In a small servo's gear train this pinion turns on a fixed 1.22 mm hardened pin, at up to 3,600 rpm. It carries a brass wheel with a 2.5 mm bore, 0.6 mm thick and flush with its lower end, and passes the wheel's 9.4 mN m to a 35-tooth wheel at 6.3 mm centres (module 0.3, pressure angle 25°, shift −0.87), with a ratio of 4.375. From the lower end, that wheel's teeth lie at 2.05 to 3.45 mm and the next gear on the pin starts at 3.65 mm; a stop pin sweeps to within 2.0 mm of the axis. Grease is applied once, at assembly, to each of the 200,000 built a year.

35 / 4.375 leaves 8 teeth. They are shifted by +0.4 against undercut and stubbed to a 3.15 mm tip circle, which passes the stop pin by 0.4 mm. Between root and bore only 0.32 mm of rim remains, and the teeth push with about 8 N at stall. Case-hardened 16MnCr5 gives them a hard skin over a tough core.

The teeth are hobbed over the full length, then ground down over 0.6 mm to a 2.54 mm seat. The stubs are 0.04 mm over the brass wheel's bore and bite into it, and the wheel's face rests against the full teeth.

The 1.25 mm bore runs on the pin with 0.03 mm play. At 3.6 mm long, the pinion covers its mate's face and leaves 0.05 mm below the next gear. Its upper teeth are chamfered, so the mating wheel slides in from above.

The part in build123d (millimetres):

```python
"""First pinion."""

from collections import namedtuple
from math import acos, cos, pi, radians, sin, tan
from build123d import *

LEAD_IN, SMALL_LEAD_IN, EDGE_BREAK = 0.3, 0.15, 0.1
FAST_MODULE = 0.3
Gear = namedtuple("Gear", "module teeth shift addendum thinning")
PRESSURE_ANGLE = 25
FAST_SHIFT = 0.4
FAST_STUB = 0.85
THINNING = 0.02
FIRST_PINION = Gear(FAST_MODULE, 8, FAST_SHIFT, FAST_STUB, THINNING)
GEAR_BORE = 1.25
BRASS_FIT = 0.04
Pinion = namedtuple("Pinion", "gear length seat_d seat_length fit lead_in")
FIRST = Pinion(FIRST_PINION, 3.6, 2.5, 0.6, BRASS_FIT, SMALL_LEAD_IN)


def tip_d(gear):
    return gear.module * (gear.teeth + 2 * gear.addendum + 2 * gear.shift)


def root_d(gear):
    return gear.module * (gear.teeth - 2.5 + 2 * gear.shift)


def tooth_gaps(gear):
    """All the gaps of an involute gear whose first tooth points along +x."""
    angle = radians(PRESSURE_ANGLE)
    base_r, root_r, out_r = gear.module * gear.teeth / 2 * cos(angle), root_d(gear) / 2, tip_d(gear) / 2 + 0.01
    thickness = gear.module * (pi / 2 + 2 * gear.shift * tan(angle)) - gear.thinning

    def flank(r, side):
        rolled = acos(min(base_r / r, 1))
        half_tooth = thickness / (gear.module * gear.teeth) + tan(angle) - angle - (tan(rolled) - rolled)
        turn = side * (pi / gear.teeth - half_tooth)
        return r * cos(turn), r * sin(turn)

    start_r = max(base_r, root_r)
    with BuildSketch() as gap:
        with BuildLine():
            for side in (-1, 1):
                ThreePointArc(flank(start_r, side), flank(0.6 * start_r + 0.4 * out_r, side), flank(out_r, side))
                if start_r > root_r:
                    Line(flank(root_r, side), flank(start_r, side))
            ThreePointArc(flank(root_r, -1), (root_r, 0), flank(root_r, 1))
            ThreePointArc(flank(out_r, -1), (out_r, 0), flank(out_r, 1))
        make_face()
    with BuildSketch() as gaps:
        with PolarLocations(0, gear.teeth, start_angle=180 / gear.teeth):
            add(gap.sketch)
    return gaps.sketch


def half_section(*points):
    """A section in (radius, z), to revolve about z."""
    with BuildSketch(Plane.XZ) as section:
        Polygon(*points, align=None)
    return section.sketch


def pinion_profile(pinion):
    """The turned outline of a pinion in (radius, z), from its seat's end at z = 0; the teeth's free ends are chamfered, to slide into mesh."""
    seat_r, tip_r = (pinion.seat_d + pinion.fit) / 2, tip_d(pinion.gear) / 2
    return [(seat_r - EDGE_BREAK, 0), (seat_r, EDGE_BREAK), (seat_r, pinion.seat_length), (tip_r, pinion.seat_length),
            (tip_r, pinion.length - SMALL_LEAD_IN), (tip_r - LEAD_IN, pinion.length)]


def bore_profile(d, length, lead_in):
    """A bore in (radius, z), from the top down, with a lead-in at both ends."""
    return [(d / 2 + lead_in, length), (d / 2, length - lead_in), (d / 2, lead_in), (d / 2 + lead_in, 0)]


pinion = FIRST

with BuildPart() as gear:
    revolve(half_section(*pinion_profile(pinion), *bore_profile(GEAR_BORE, pinion.length, pinion.lead_in)), Axis.Z)
    extrude(tooth_gaps(pinion.gear), pinion.length, dir=(0, 0, 1), mode=Mode.SUBTRACT)

result = gear.part
```
